A two-fingered gripper for a teaching arm is built on this plate. Coordinates are in mm from the wrist's face, with x along the hand and y = 0 on the roll axis.

- Wrist: two angles, 18 wide and 14 long, clamp the plate 3 mm apart with M3 screws at (9.5, ±4.5). A 5.6 mm screw head stands 0.9 proud of the wrist's face on the axis.
- Grip servo: shaft at (26, −14.25), with a 13 mm boss that enters the plate by 0.5. Four spacers at x = 21 and 31, y = −0.75 and −48.75.
- Fixed pivots at (26, 14.25) and (46.5, ±5).
- Spacers and pivots end in 4.44 mm spigots, 2 long, with M3 screws through them.
- Gears turn about the shaft and the first pivot. They bind if the centres close by 0.22.
- If the arm stalls with its fingertips blocked, they are pressed square to the plate with 8 N at x = 109.
- 400 a year.

What matters most here is the distance between the two gear axes. The servo's position comes through four spacers, so their holes count as much as the pivots'. All seven are cut undersize by laser and reamed to 4.5 mm, which leaves each spigot 0.06 mm of play.

The wrist sets the thickness at 3 mm, in 5052-H32. At the clamp screws, blocked fingertips bend the plate with 8 × 99.5 = 796 N mm. The section there is 18 − 2 × 3.2 = 11.6 mm wide, so the stress is 796 / (11.6 × 3² / 6) = 46 MPa.

The end is 18 mm wide like the angles, with a notch 7 wide and 1.5 deep for the screw head. A 15 mm hole clears the servo's boss. From there an 18 mm wide frame runs out to the far spacers, with a slot down its middle. The other side tapers to the two front pivots. Everything is flat, so there are no bends to disturb the holes.

CAD program (build123d, mm):

```python
"""Claw plate."""

from build123d import *

M3_CLOSE = 3.2
SERVO_MID = 10.5
EAR_PITCH = 48
EAR_ROW = 10
EAR_HOLES = [(SERVO_MID + i * EAR_PITCH / 2, j * EAR_ROW / 2) for i in (-1, 1) for j in (-1, 1)]
BIG_HOLE = 8
CLAW_T = 3
TAB_W = 18
CLAW_NECK = 9
MODULE = 1.5
TEETH = 19
GEAR_X, GEAR_Y = 26, MODULE * TEETH / 2
LINK_X = 46.5
LINK_Y = 5
PIVOT_D = 4.5
ANGLE_BOLTS = [(9.5, -4.5), (9.5, 4.5)]
NOTCH_W, NOTCH_L = 7, 1.5  # room for the roll horn's screw
FRAME_W, FRAME_SLOT, BOSS_HOLE = 18, 8, 15
CLAW_EARS = [(GEAR_X + v, -GEAR_Y - u) for u, v in EAR_HOLES]


def corners_at(sketch, points):
    """The sketch's vertices that lie nearest to the points."""
    return [sketch.vertices().sort_by_distance((*p, 0))[0] for p in points]


def claw_outline():
    """The claw plate's end, at x = 0, stands on the roll horn between the two wrist angles."""
    frame_end = CLAW_EARS[-1][1] - 4
    with BuildSketch() as s:
        shoulder, hip, nose = (GEAR_X - 5, GEAR_Y + 6), (GEAR_X + 6, GEAR_Y + 6), (LINK_X + 5, LINK_Y + 4)
        half = [(0, TAB_W / 2), (CLAW_NECK, TAB_W / 2), shoulder, hip, nose]
        Polygon(*[(x, -y) for x, y in half], *half[::-1], align=None)
        fillet(corners_at(s, [shoulder, hip, nose, (nose[0], -nose[1])]), 5)
        with Locations((GEAR_X, -GEAR_Y)):
            with Locations((0, (frame_end + GEAR_Y) / 2)):
                RectangleRounded(FRAME_W, -frame_end - GEAR_Y, 3)
            Circle(BOSS_HOLE / 2 + 4)
            Circle(BOSS_HOLE / 2, mode=Mode.SUBTRACT)
            with Locations((0, -21)):
                RectangleRounded(FRAME_SLOT, 19, 1.5, mode=Mode.SUBTRACT)
        with Locations((LINK_X - 7.5, 0)):
            Circle(BIG_HOLE / 2, mode=Mode.SUBTRACT)
        RectangleRounded(2 * NOTCH_L, NOTCH_W, 1, mode=Mode.SUBTRACT)
        with Locations(ANGLE_BOLTS):
            Circle(M3_CLOSE / 2, mode=Mode.SUBTRACT)
    return s.sketch


CLAW_PIVOTS = [(GEAR_X, GEAR_Y), (LINK_X, LINK_Y), (LINK_X, -LINK_Y)]

with BuildPart() as p:
    extrude(claw_outline(), CLAW_T, dir=(0, 0, 1))
    with Locations(CLAW_PIVOTS + CLAW_EARS):
        Hole(PIVOT_D / 2)

result = p.part
```
